The operator console of a driverless stacker stands off the rear of a hollow steel post, and this piece joins the two and takes the cables across. The post's rear wall is 3 mm thick and about 178 mm wide at that height, the console's 4.76 mm back plate is parallel to it 67 mm further back, and both have a 70 mm cable hole on one common axis. The console weighs about 20 kg with its face 165 mm from the post, and someone may lean on it with 1,000 N; 300 a year, indoors.

Cables decide the section. The piece has to surround a 70 mm hole with room to weld outside it, so I take rectangular steel tube, 100 wide and 160 high with a 4 mm wall. Inside it is 92 x 152 mm, and the cables never see daylight.

Strength is no issue in the tube itself. A person leaning on the console with 1,000 N adds 165 N m to its weight, and the tube's modulus of 90 cm³ takes that at about 2 MPa. The thin post wall is the weak side. The 160 mm height spreads the moment over a long weld there, while the 100 mm width stays on the flat of the post.

The tube is S235, sawn square to 67 mm and welded at both ends. Bending a bracket from sheet would need a closing seam to hide the cables as well. Here two saw cuts make the part.

The model, in OpenSCAD:

```openscad
// Neck, drawn on end: z runs rearward from the post's rear wall, y is up, and the origin lies on the axis of the cable holes.

$fn = 96;
eps = 0.01;

POST_X = 1295;
CONSOLE_X = 1460;
CONSOLE_D = 98;
BACK_AT = CONSOLE_X - CONSOLE_D;

NECK = [100, 160, 4];

w = NECK[0];
h = NECK[1];
wall = NECK[2];

module oblong(x0, x1, y0, y1, r = 0) {
    translate([x0 + r, y0 + r])
        offset(r)
            square([x1 - x0 - 2 * r, y1 - y0 - 2 * r]);
}

module window(t) {
    translate([0, 0, -eps])
        linear_extrude(t + 2 * eps)
            children();
}

module plate(t) {
    linear_extrude(t)
        children();
}

difference() {
    plate(BACK_AT - POST_X)
        oblong(-w / 2, w / 2, -h / 2, h / 2, 2 * wall);
    window(BACK_AT - POST_X)
        oblong(wall - w / 2, w / 2 - wall, wall - h / 2, h / 2 - wall, wall);
}
```
